Each of the twelve slots in a 460 V stator needs insulation between bare steel and winding wire, so 30,000 pieces a year.

The stack is 203 mm long. Teeth are 13 mm wide at 30 degree spacing, with straight sides from 48 to 74.5 mm from the axis. The slot floor is two flats square to the neighbouring teeth. They meet in a 12 mm radius, and the corners to the teeth have 0.5 mm radius. At the bore each tooth tip overhangs the slot; its sloping underside is 4.2 mm long and ends at a 4.5 mm mouth. A 3.8 mm needle passes that mouth for every turn.

Plastic caps continue the tooth sides beyond both ends. The piece goes in before winding and must stay put by itself. The winding reaches 155 °C.

The wire needs room, so the wall must be thin. I take 0.25 mm PPSU film, which stands the heat and springs back. It is cut on a steel-rule die and creased hot five times: at both tooth tips, both floor corners and the middle of the floor. Pinched together it slides in, then opens against the slot's walls.

Its edges turn under the tooth tips as lips 3.8 mm long. They hold the liner outward and keep the wire away from the iron at the mouth. The underside is 4.2 mm long, so each lip stops 0.4 mm short of the edge and leaves the needle's way clear.

The liner is 206 mm long and stands out 1.5 mm at each end, beside the caps, so no bare edge of the stack faces the wire. The corner creases follow the slot's 0.5 mm radius.

The model, in build123d:

```python
"""Slot liner. Springy film, pinched to go in; it opens against the slot's walls."""

import math
from build123d import *

SHEET, SHEETS = 0.5, 406
STACK_L = SHEET * SHEETS
TEETH = 12
TOOTH_ANGLE = 360 / TEETH
TOOTH_W, TOOTH_NECK, TOOTH_ROOT = 13, 48, 74.5  # width, and its ends from the axis
TIP_R, SLOT_MOUTH, SLOT_CORNER, SLOT_APEX = 46.5, 4.5, 0.5, 12
LINER_T, LINER_OVER, LINER_LIP = 0.25, 1.5, 3.8  # a lip lies under each tooth tip, and ends short of the needle's way
LINER_BEND, LINER_APEX_BEND = SLOT_CORNER - LINER_T, SLOT_APEX - LINER_T


def swung(point, angle):
    """A corner (x, y) or (x, y, radius), turned about the axis."""
    x, y, _ = Vector(*point[:2]).rotate(Axis.Z, angle)
    return (round(x, 6), round(y, 6), *point[2:])


def outline(corners):
    """A sketch from corners (x, y) or (x, y, radius)."""
    area = sum(a[0] * b[1] - a[1] * b[0] for a, b in zip(corners, [*corners[1:], corners[0]]))
    with BuildSketch() as sketch:
        Polygon(*[c[:2] for c in corners[:: 1 if area > 0 else -1]], align=None)
        for x, y, radius in (c for c in corners if len(c) > 2):
            fillet(sketch.vertices().sort_by_distance((x, y, 0))[0], radius)
    return sketch.sketch


def tip_slope():
    """In radians, from a tooth's side to the underside of its tip."""
    x, y = swung((TIP_R, -SLOT_MOUTH / 2), TOOTH_ANGLE / 2)
    return math.atan2(y - TOOTH_W / 2, TOOTH_NECK - x)


def liner_side(inset):
    """One face of the slot liner, inset from the iron: from a lip's end over the slot's floor to the other's."""
    half, slope, side, bend = TOOTH_ANGLE / 2, tip_slope(), -TOOTH_W / 2 - inset, LINER_BEND + LINER_T - inset
    lip = Vector(TOOTH_NECK, -TOOTH_W / 2) + Vector(-LINER_LIP, -inset).rotate(Axis.Z, math.degrees(slope))
    leg = [swung(c, half) for c in ((lip.X, lip.Y), (TOOTH_NECK + inset * math.tan(slope / 2), side, bend), (TOOTH_ROOT - inset, side, bend))]
    apex = ((TOOTH_ROOT - inset) / math.cos(math.radians(half)), 0, LINER_APEX_BEND + LINER_T - inset)
    return [(x, -y, *r) for x, y, *r in leg] + [apex] + leg[::-1]


with BuildPart() as liner:
    extrude(outline(liner_side(0) + liner_side(LINER_T)[::-1]), amount=STACK_L + 2 * LINER_OVER)

result = liner.part
```
